- Closes a triangular window in the sloping roof of a tractor's lamp cowl, and keeps rain out.
- The roof is painted steel sheet, 2 mm thick and flat round the window.
- Window corners in the roof's plane, from the front inner corner, as (back, left): (0, 0), (0, 142), (193, 148) mm.
- The nearest fold of the cowl is about 19 mm outside the window.
- It is fitted from inside the cowl, through the opening in the hood below, after the cowl has been welded to the hood and painted, and before the hood goes on the tractor.
- It should look dark from outside.
- It carries nothing; sun, rain and washing, −10 to 40 °C.
- 100 a year.

A flat pane is enough, as the roof is flat round the window. Smoked acrylic gives the dark look through its whole thickness and stands sunlight. It is laser-cut from 2 mm sheet, which needs no tool for 100 a year.

The pane lies behind the window and is glued to the roof's underside. Its outline is the window's, moved out by 3 mm on every edge, with corners rounded by the same 3 mm. This rim stays well clear of the cowl's folds.

A 3 mm rim is a narrow bond. It will do for a pane that carries nothing, but the glue must run all round to keep water out. It must also stay elastic, in a bead about 1 mm thick: from 20 down to −10 °C the pane, 249 mm at its longest, shrinks about 0.4 mm more than the steel.

The part in build123d (millimetres):

```python
"""Roof lens left, in its place on the tractor: x runs back, y to the right and z up, from the ground under the steering axis.
The window's front inner corner lies at (-1092, -62, 1157). The pane is drawn touching the roof; the bead of glue sets it about 1 mm lower."""

from build123d import *

SKIN = 2
NOSE_X = -1226
BROW = (NOSE_X, -254, 1064)
SHOULDER = (NOSE_X, -310, 930)
HIP = (-356, -310, 1122)
CROWN_X = -274
CROWN_Z = 1251
COWL_FOOT, COWL_BROW, COWL_END = (-1182, 236), (-1166, 220, 1150), (-560, 244)
Y = Vector(0, 1, 0)


def slope(a, b, c):
    """The plane through three points on the left: gives its point at (x, z), out from it if asked, and its normal."""
    a = Vector(a)
    n = (Vector(b) - a).cross(Vector(c) - a).normalized()
    n = n if n.Y < 0 else -n
    return (lambda x, z, out=0: Vector(x, a.Y - (n.X * (x - a.X) + n.Z * (z - a.Z)) / n.Y, z) + n * out), n


cheek, _ = slope(SHOULDER, HIP, BROW)
CROWN = cheek(CROWN_X, CROWN_Z)
HOOD_N = (CROWN - Vector(BROW)).cross(Y).normalized()


def hood_top(x, y, out=0):
    return Vector(x, y, BROW[2] - (x - NOSE_X) * HOOD_N.X / HOOD_N.Z) + HOOD_N * out


COWL = [hood_top(COWL_FOOT[0], -COWL_FOOT[1], SKIN), Vector(COWL_BROW[0], -COWL_BROW[1], COWL_BROW[2]), hood_top(COWL_END[0], -COWL_END[1], SKIN + 12)]
COWL_TOP_N = (COWL[2] - COWL[1]).cross(Y).normalized()
ROOF_LIGHT = [(-1092, -62), (-1092, -204), (-900, -210)]


def cowl_top(x, y, out=0):
    return Vector(x, y, COWL[1].Z - (x - COWL[1].X) * COWL_TOP_N.X / COWL_TOP_N.Z) + COWL_TOP_N * out


def grown(points, by):
    """A convex outline with its edges moved out."""
    face = Face(Wire.make_polygon(points))
    return Face(face.outer_wire().offset_2d(by, Kind.ARC))


points = [cowl_top(*p) for p in ROOF_LIGHT]
way = COWL_TOP_N

with BuildPart() as sheet:
    extrude(grown(points, 3), SKIN, dir=-way)

result = sheet.part
```
